Between the cutter housing of a granulator and the hatch behind it there is a gap above the motor. A guard has to close it. Positions in mm: x from the middle, y back, z up from the floor.

- Side walls at x = ±240.
- It hangs from a steel bar: underside z = 600, y = 578 to 603.
- The housing's rear face rises at 45 degrees through y = 440, z = 552. Its two hinge ears have their underside at z = 560, rise above z = 600 and reach back to about y = 541 at z = 588.
- From below, the motor's terminal box swings up to z = 596.5 between y = 579 and 588.
- It carries an M16 cable gland at x = 100, y = 505 and an M6 earth stud at x = 218, y = 500.
- Load: its own weight, chips and two light cables.
- Yearly need: 150.

The load is small, so 2 mm DC01 is enough, laser-cut and bent twice.

The section steps down round the hinge ears. A lip 20 wide lies under the bar, overlaps it by 10 and is welded there. Its underside is at z = 598, still above the terminal box. From the lip the sheet slopes down behind the ears, then runs level at z = 545, 15 below them, to y = 440. The front edge stops about 5 short of the housing's sloping face, so the gap is nearly closed without touching.

A flat sheet straight forward from the bar would run into the ears, which reach from z = 560 to above the bar's underside.

It is 476 wide, which leaves 2 at each wall for fitting. The gland has a hole of 16.5 in the level part; the earth stud is welded on there and needs none.

The part in FreeCAD (millimetres):

```python
"""Apron."""

import math

import FreeCAD as App
import Part
from FreeCAD import Vector

RIGHT = Vector(1, 0, 0)


def outline(corners):
    """A face at x = 0 through corners (point, radius), sharp where the radius is 0."""
    bends = []
    for i, (point, radius) in enumerate(corners):
        if not radius:
            bends.append((point,))
            continue
        back = (corners[i - 1][0] - point).normalize()
        ahead = (corners[(i + 1) % len(corners)][0] - point).normalize()
        half = back.getAngle(ahead) / 2
        reach = radius / math.tan(half)
        middle = point + (back + ahead).normalize() * (radius / math.sin(half) - radius)
        bends.append((point + back * reach, middle, point + ahead * reach))
    edges = []
    for bend, following in zip(bends, bends[1:] + bends[:1]):
        if len(bend) == 3:
            edges.append(Part.Arc(*bend).toShape())
        edges.append(Part.LineSegment(bend[-1], following[0]).toShape())
    return Part.Face(Part.Wire(edges))


def folded(points, t, radius=None):
    """The section of bent sheet: the points (y, z) run along one face, and the metal lies to their left."""
    radius = radius or t
    points = [Vector(0, y, z) for y, z in points]
    ways = [(b - a).normalize() for a, b in zip(points, points[1:])]
    near, far = [], []
    for point, a, b in zip(points, ways[:1] + ways, ways + ways[-1:]):
        other = point + RIGHT.cross(a + b) * (t / (1 + a.dot(b)))
        turn = a.cross(b).x
        if abs(turn) < 1e-6:
            radii = (0, 0)
        elif turn > 0:
            radii = (radius + t, radius)
        else:
            radii = (radius, radius + t)
        near.append((point, radii[0]))
        far.append((other, radii[1]))
    return outline(near + far[::-1])


def extrude_x(face, x0, x1):
    """A face in (y, z), from x0 to x1."""
    return face.translated(RIGHT * x0).extrude(RIGHT * (x1 - x0))


BAY = 240  # half width between the side walls
SHEET = 2
HATCH_Y = 578
HATCH_Z = 618
HATCH_HALF = BAY - 2
RAIL_THICK = 16
APRON_Z = 545
APRON_LIP = HATCH_Z - SHEET - RAIL_THICK
APRON_FOLD = [(HATCH_Y + 10, APRON_LIP), (HATCH_Y - 10, APRON_LIP), (535, APRON_Z), (440, APRON_Z)]
APRON_GLAND = Vector(100, 505, APRON_Z - SHEET)

part = extrude_x(folded(APRON_FOLD, SHEET), -HATCH_HALF, HATCH_HALF)
part = part.cut(Part.makeCylinder(16.5 / 2, SHEET, APRON_GLAND))

result = part
Part.show(result)
```
